- Turns the ceramic disc in a quarter-turn water valve. Datum: the valve's flange seat; plus is towards the handle.
- Housing: 10 mm bore up to +9, with a thrust face at −7.5 that takes a 10 x 13 x 0.5 washer. Below it the bore is 13.3 mm. Two stop lugs from −13.5 to −10 allow a 5 mm wide blade 90° inside a 15.9 mm circle.
- Disc: a slot 5.2 mm wide, its floor at −15.5.
- A size 8 DIN 6799 clip holds the stem at the housing's outer face.
- Handle adapter: trade serration, 24 teeth on 8 mm, from +16 to +24, held by an M4 screw that reaches 6 mm in.
- 6 N·m against the stops. Water at 10 bar and 80 °C must not pass along the stem.
- 40,000 a year.

Water and a sliding seal call for brass. CW617N bar is turned and tapped, the blade milled and the teeth hobbed.

The stem enters from the disc's side. A 13 mm shoulder bears on the thrust washer, so water pressure cannot push it out, and the clip keeps it from falling back.

The blade is 5 mm thick and 15.4 mm wide. At 6 N·m each lug takes about 446 N on 3.92 mm², or 114 MPa.

Two grooves, 7.6 mm in diameter, hold O-rings with 1.5 mm cord. In the 10 mm bore they are squeezed 20%.

The hob needs run-out behind the teeth, so the stem necks down to 6.6 mm there. This is its weakest section: with the end of the tapping hole in it, 6 N·m gives 113 MPa in shear, equal to about 196 MPa in tension, below the bar's 250 or so.

The model, in FreeCAD:

```python
"""Valve stem."""

import math

import FreeCAD as App
import Part
from FreeCAD import Vector

M4 = (4, 0.7)
HEX_TOP = 9
DISC_BORE, STEM_BORE, THRUST_Z, THRUST_T = 16, 10, -7.5, 0.5
LUG_Z = -13.5
LUG_H = 3.5
DISC_Z = -18
MOVING_T = 4
STEM_D, STEM_TOP, STEM_TAP, SHOULDER_D = STEM_BORE - 0.06, 24, 7.2, 13
STEM_GROOVES = [(7.6, -4, -2), (7.6, 1, 3)]
CLIP_D, CLIP_T, CLIP_Z = 8, 1, HEX_TOP + 0.2  # DIN 6799
BLADE_D = 15.4
BLADE_W = 5
BLADE_IN = 1.5
BLADE_Z, BLADE_TOP = DISC_Z + MOVING_T - BLADE_IN, LUG_Z + LUG_H
FLATS_TOP = BLADE_TOP + 0.2
TEETH, SPLINE_D, SPLINE_ROOT, SPLINE_LAND = 24, 8, 6.65, 0.15  # the 8 x 24 serration of trade G1/2 headworks, so that their spares fit
SPLINE_L, NECK_Z = 8, HEX_TOP + 3
STEM_NECKS = [(CLIP_D, CLIP_Z, CLIP_Z + CLIP_T + 0.05), (6.6, NECK_Z, STEM_TOP - SPLINE_L)]  # for clip and hob


def chamfered(d, z, size):
    """The end of a shaft at z; a negative size if the shaft lies below it."""
    return [(d - 2 * abs(size), z), (d, z + size)]


STEM_OUT = [*chamfered(SPLINE_D, STEM_TOP, -0.4), (SPLINE_D, NECK_Z), (STEM_D, NECK_Z - 1),
            (STEM_D, THRUST_Z - THRUST_T), (SHOULDER_D, THRUST_Z - THRUST_T), (SHOULDER_D, BLADE_TOP)]
SIDES = (-1, 1)  # the two edges of each tooth's tip and root


def turned(contour, grooves=()):
    """A solid of revolution from (diameter, z) points, less grooves (diameter, from, to)."""
    points = [(0, contour[0][1]), *((d / 2, z) for d, z in contour), (0, contour[-1][1])]
    wire = Part.makePolygon([Vector(x, 0, z) for x, z in points + points[:1]])
    part = Part.Face(wire).revolve(Vector(0, 0, 0), Vector(0, 0, 1), 360)
    # the seam goes between two teeth, clear of the blade
    part = part.rotated(Vector(0, 0, 0), Vector(0, 0, 1), 90 + 180 / TEETH)
    for d, low, high in grooves:
        ring = Part.makeCylinder(20, high - low, Vector(0, 0, low))
        ring = ring.cut(Part.makeCylinder(d / 2, high - low, Vector(0, 0, low)))
        part = part.cut(ring)
    return part


def spline_outline():
    points = []
    for tooth in range(TEETH):
        for d, step in ((SPLINE_D, 0), (SPLINE_ROOT, 0.5)):
            angle = math.radians((tooth + step) * 360 / TEETH)
            for s in SIDES:
                x, y = d / 2, s * SPLINE_LAND / 2
                points.append(Vector(x * math.cos(angle) - y * math.sin(angle),
                                     x * math.sin(angle) + y * math.cos(angle),
                                     STEM_TOP))
    return Part.makePolygon(points + points[:1])


flats = Part.makeCylinder(DISC_BORE, FLATS_TOP - BLADE_Z, Vector(0, 0, BLADE_Z)).cut(
    Part.makeBox(DISC_BORE, BLADE_W, FLATS_TOP - BLADE_Z, Vector(-DISC_BORE / 2, -BLADE_W / 2, BLADE_Z))
)
serration = Part.makeCylinder(STEM_D, SPLINE_L, Vector(0, 0, STEM_TOP - SPLINE_L)).cut(
    Part.Face(spline_outline()).extrude(Vector(0, 0, -SPLINE_L))
)

stem = turned([*STEM_OUT, (BLADE_D, BLADE_TOP), (BLADE_D, BLADE_Z)], STEM_GROOVES + STEM_NECKS)
stem = stem.cut(flats).cut(serration)
for d, depth in ((M4[0], STEM_TAP), (M4[0] - M4[1], STEM_TAP + 1.2)):
    stem = stem.cut(Part.makeCylinder(d / 2, depth, Vector(0, 0, STEM_TOP - depth)))

result = stem.removeSplitter()
Part.show(result)
```
